Three gear shafts in a robot's wrist each run in a removable cartridge, and all three are to share one housing for their bearings. In one place this housing is also the pivot on which the wrist swings.

Datum: the seating face in the casting, outward positive.
- Casting: 40 mm bore, only 12 mm deep at the pivot. M4 threads on a 51 mm circle at 0°, 120° and 240°.
- Bearings 12 × 28 × 8 at −44 to −36 and at −4 to +4 mm.
- Pivot: a bearing with a 40 mm bore at −29 to −22 mm, and a seal's lip on the same diameter at −22 to −15 mm. Load about 1.3 kN, from 30 kg on the tool.
- One shaft needs a 15 × 24 × 7 seal at −35 to −28 mm.
- A gear 76 mm across turns from +5 mm outward.

It runs in an oil bath. At the pivot the casting's bore opens to the outside air, so the flange goes on with sealant and the screws with thread locker. 4,500 a year.

The pivot decides the material. There the sleeve stands free of the casting and carries a bearing and a seal lip on its outside, so it needs a hard-wearing, smooth skin: steel C45, turned, then induction-hardened to at least 45 HRC from −30 to −14 mm and plunge-ground there to Ra 0.2 to 0.8 µm. Turned alone, C45 has only about 200 HB, and the lip would wear a groove in it. Steel also expands with the bearing rings, so their push fit stays as it is when the oil warms up.

The outside is 40 g6, 39.975 to 39.991 mm, and is drawn at 39.985 mm. It slides into the casting and the pivot's bearing, and leaves that bearing at most 0.025 mm of play. An outside of 39.96 mm would leave it 0.04 mm loose under its load.

The load is small for the section. 1.3 kN acts 13.5 mm from the casting's face, and the tube of 40 × 24 mm sees 17,600 N mm / 5,470 mm³ = 3 MPa. The 12 mm seat is short, so a 62 × 4 mm flange clamped by three screws holds the sleeve square.

The bore is the same in all three places. There is an 8 mm deep seat at each end, and a bore of 24 mm diameter between them, which stops both outer rings and is at the same time the seat of the one shaft seal.

The screw holes are countersunk, because the gear passes 1 mm above the flange.

The part in build123d (millimetres):

```python
"""Bearing sleeve. Its axis is z, outward positive; the casting's seating face, the brief's datum, lies at z = 70."""

import math
from collections import namedtuple
from build123d import *

Flat = namedtuple("Flat", "name rings level stock clear spigot", defaults=(0, 0))
Seat = namedtuple("Seat", "name points d top depth cored lead", defaults=(0, 0))
Slots = namedtuple("Slots", "name outlines top depth")
Holes = namedtuple("Holes", "name points d top depth thread ream sink pitch pointed", defaults=(0, False, 0, 0, False))
Backs = namedtuple("Backs", "name points d top depth hole")
Worked = namedtuple("Worked", "name plane features")
Turned = namedtuple("Turned", "outside inside", defaults=((),))


def polar(radius, angle):
    return radius * math.cos(math.radians(angle)), radius * math.sin(math.radians(angle))


def spaced(count, first=0):
    return tuple(first + 360 * k / count for k in range(count))


def bolt_circle(d, angles):
    return [polar(d / 2, a) for a in angles]


PITCH = {3: 0.5, 4: 0.7, 5: 0.8, 6: 1, 8: 1.25, 10: 1.5, 12: 1.75, 14: 2, 16: 2, 20: 2.5}
BEARING_6001 = (12, 28, 8)
PUSH = 0.015  # play of the bearings' outer rings in their H7 seats, and of the g6 outside in the pivot's bearing
NEAR_FLOOR = 70
SLEEVE_NOSE = 26
SLEEVE_END = 74
SLEEVE_D = 40
SLEEVE_RIM = 11
SLEEVE_ANGLES = spaced(3, 0)


def sleeve_screws(d, x=0):
    return [(x + u, v) for u, v in bolt_circle(d + SLEEVE_RIM, SLEEVE_ANGLES)]


TWIST_SEAL = (15, 24)


def sleeve_profile(d):
    bore, width, waist = BEARING_6001[1] + PUSH, BEARING_6001[2], TWIST_SEAL[1]
    return Turned([(d - 1, SLEEVE_NOSE), (d - PUSH, SLEEVE_NOSE + 0.5), (d - PUSH, NEAR_FLOOR), (d + 2 * SLEEVE_RIM, NEAR_FLOOR), (d + 2 * SLEEVE_RIM, SLEEVE_END)],
                  [(bore + 1, SLEEVE_NOSE), (bore, SLEEVE_NOSE + 0.5), (bore, SLEEVE_NOSE + width), (waist + 1, SLEEVE_NOSE + width), (waist, SLEEVE_NOSE + width + 1),
                   (waist, SLEEVE_END - width), (bore, SLEEVE_END - width), (bore, SLEEVE_END - 0.5), (bore + 1, SLEEVE_END)])


def tangents(rings):
    """The straight runs of the band round the rings, each from one ring to the next."""
    runs = []
    for (x0, y0, r0), (x1, y1, r1) in zip(rings, rings[1:] + rings[:1]):
        a = math.atan2(y1 - y0, x1 - x0) - math.acos((r0 - r1) / math.hypot(x1 - x0, y1 - y0))
        runs.append(((x0 + r0 * math.cos(a), y0 + r0 * math.sin(a)), (x1 + r1 * math.cos(a), y1 + r1 * math.sin(a))))
    return runs


def band(rings):
    if len(rings) == 1:
        return Face(Wire.make_circle(rings[0][2], Plane((*rings[0][:2], 0))))
    runs = tangents(rings)
    return Face(Wire([edge for (a, b), (c, _) in zip(runs, runs[1:] + runs[:1]) for edge in (Edge.make_line(a, b), Edge.make_tangent_arc(b, Vector(b) - Vector(a), c))]))


def pad(rings, z0, z1, plane=Plane.XY, mode=Mode.ADD, draft=0, blend=0):
    """Extrudes an outline from z0 to z1 of the plane; with draft it narrows toward z1, and blend rounds its root."""
    start = plane.offset(z0) * band(rings)
    if draft:
        less = abs(z1 - z0) * math.tan(math.radians(draft))
        loft([start, plane.offset(z1) * band([(x, y, r - less) for x, y, r in rings])], ruled=True, mode=mode)
    else:
        extrude(start, z1 - z0, dir=plane.z_dir, mode=mode)
    if blend:
        fillet(edges(Select.NEW), blend)


def spun(outside, inside=(), plane=Plane.XY):
    """The solid of a turned profile about the plane's z."""
    points = list(outside) + (list(inside)[::-1] or [(0, outside[-1][1])])
    if not inside or inside[0][0] == 0:
        points.append((0, outside[0][1]))
    return plane * Solid.revolve(Face(Wire.make_polygon([(d / 2, 0, z) for d, z in points])), 360, Axis.Z)


def turn(outside, inside=(), plane=Plane.XY, mode=Mode.ADD):
    add(spun(outside, inside, plane), mode=mode)


def drill(points, d, z0, z1, plane=Plane.XY):
    add([plane.location * Pos(p) * spun([(d, z0), (d, z1)]) for p in points], mode=Mode.SUBTRACT)


def drill_size(f):
    return round(f.d - (f.pitch or PITCH[f.d]) + 0.01, 1) if f.thread else round(f.d) - (0.2 if f.d <= 13 else 0.5) if f.ream else f.d


def hole_profile(f):
    floor, mouth = f.top - f.depth, f.d + 2 * f.lead if isinstance(f, Seat) else f.sink or f.d
    profile = [(f.d, floor)]
    if isinstance(f, Holes):
        core, end = drill_size(f), f.top - (f.thread or f.depth)
        profile = [(0.2, floor - 0.3 * core)] * f.pointed + [(core, floor), (core, end), (f.d, end)]
    return list(dict.fromkeys([*profile, (f.d, f.top - (mouth - f.d) / 2), (mouth, f.top)]))


def machine(*sides):
    """Cuts the flats, seats, slots and holes of each worked side. Threads are plain, at the major diameter."""
    for side in sides:
        for f in side.features:
            if isinstance(f, Flat) and f.spigot:
                turn([(2 * f.rings[0][2], f.level), (2 * f.rings[0][2], f.level + f.stock)], [(f.spigot, f.level), (f.spigot, f.level + f.stock)], side.plane, Mode.SUBTRACT)
            elif isinstance(f, Flat):
                pad(f.rings, f.level, f.level + f.stock + 1, side.plane, Mode.SUBTRACT)
            elif isinstance(f, Slots):
                extrude([side.plane.offset(f.top) * band(rings) for rings in f.outlines], -f.depth, dir=side.plane.z_dir, mode=Mode.SUBTRACT)
            elif isinstance(f, Backs):
                drill(f.points, f.d, f.top - f.depth, f.top, side.plane)
            else:
                add([side.plane.location * Pos(p) * spun(hole_profile(f)) for p in f.points], mode=Mode.SUBTRACT)


def turned_piece(profile, *sides):
    with BuildPart() as piece:
        turn(*profile)
        machine(*sides)
    return piece.part


def sleeve_holes(d):
    return Worked("flange", Plane.XY.offset(SLEEVE_END), [Holes("screw holes", sleeve_screws(d), 4.5, 0, SLEEVE_END - NEAR_FLOOR + 0.5, sink=9)])


result = turned_piece(sleeve_profile(SLEEVE_D), sleeve_holes(SLEEVE_D))
```
